Please draw the shaft for a drone's outrunner motor. The propeller sits on the rotor bell, so drive torque never enters the shaft. It centres the bell and carries up to 328 N of upward pull, at up to 3,350 rpm, in rain and dust.

Heights are from the lower face of the lower bearing. Two 6002 bearings (bore 15) lie at 0 to 9 and 22 to 31 mm, with a spacer between their inner rings. The upper one is bonded in and takes the pull. The bell's aluminium bore is 15.00 mm, from 31 to 48. On the bell's flat top sits the propeller hub, with a centring recess 20.1 mm across and 3.5 deep.

Below the lower bearing there is a space 26 mm across and 4.8 deep, inside a screwed-on cap. With the motor off its mount and the cap removed, the shaft's end is open from all sides. The shaft goes in from above, together with the bell, and must come out again for a bearing change. 360 a year.

The pull comes up through the bell and has to reach the upper bearing. I therefore give the shaft a 20 mm collar on top, 3 mm high, for the bell to push against. The collar also fills the hub's recess and centres the propeller.

At the bottom a groove 12 mm across takes a standard E-clip. Through a thin shim the clip bears on the lower inner ring, and ring and spacer pass the pull on to the upper bearing. Even at the groove 328 N is only 3 MPa, so strength doesn't choose the material. I take stainless 303 because it resists rain and turns easily.

The bearings' seats are ground to 15 mm, a light press. Above the upper bearing the shaft steps up to 15.04 mm for a press fit in the bell, with a short taper to start it. Fitted from below, the bearings never pass the bell's larger seat. Overall length is 55 mm.

CAD program (build123d, mm):

```python
"""Motor shaft, upright. The lower face of the lower bearing, the brief's zero, lies at z = 36."""

import math
from functools import cache
from build123d import *

MOUNT_TOP = 36
SHAFT_D = 15
BEARING_W = 9
UPPER_BEARING = 58
CAP_Z = 30
SHIM_T = 0.3
BELL_TOP = 84
Z = Vector(0, 0, 1)
ADD = Mode.ADD


def point(frame, *xyz):
    return (frame * Pos(*xyz)).position


def way(frame, direction):
    return point(frame, *direction) - frame.position


def outline(corners):
    """A closed wire through corners (x, y) or (x, y, radius)."""
    spots = [Vector(*c[:2]) for c in corners]
    runs = []
    for k, corner in enumerate(corners):
        here = spots[k]
        back, on = (spots[k - 1] - here).normalized(), (spots[(k + 1) % len(spots)] - here).normalized()
        radius, half = corner[2] if len(corner) > 2 else 0, math.radians(back.get_angle(on)) / 2
        reach = radius / math.tan(half) if radius else 0
        runs.append((here + back * reach, here + (back + on).normalized() * (radius / math.sin(half) - radius) if radius else None, here + on * reach))
    edges = []
    for (start, middle, end), after in zip(runs, runs[1:] + runs[:1]):
        if middle is not None:
            edges.append(Edge.make_three_point_arc(start, middle, end))
        if (after[0] - end).length > 1e-6:
            edges.append(Edge.make_line(end, after[0]))
    return Wire(edges)


def turned(profile, axis="Z", mode=ADD, at=Location()):
    """Revolves a profile of (radius, height) corners about an axis."""
    place = at * {"Z": Location(), "X": Rot(0, 90, 0), "Y": Rot(-90, 0, 0)}[axis]
    revolve(Face(outline(profile)).moved(place * Location(Plane.XZ)), Axis(place.position, way(place, Z)), mode=mode)


BEARING_TOP = UPPER_BEARING + BEARING_W
CLIP_T, CLIP_TOP = 1.3, MOUNT_TOP - SHIM_T
SHAFT_PROFILE = [(0, CAP_Z + 2), (SHAFT_D / 2 - 0.5, CAP_Z + 2), (SHAFT_D / 2, CAP_Z + 2.5), (SHAFT_D / 2, CLIP_TOP - CLIP_T), (6, CLIP_TOP - CLIP_T), (6, CLIP_TOP + 0.05), (SHAFT_D / 2, CLIP_TOP + 0.05),
                 (SHAFT_D / 2, BEARING_TOP + 0.5), (SHAFT_D / 2 + 0.02, BEARING_TOP + 1), (SHAFT_D / 2 + 0.02, BELL_TOP), (10, BELL_TOP), (10, BELL_TOP + 2.5), (9.5, BELL_TOP + 3), (0, BELL_TOP + 3)]


@cache
def make_motor_shaft():
    with BuildPart() as shaft:
        turned(SHAFT_PROFILE)
    return shaft.part


result = make_motor_shaft()
```
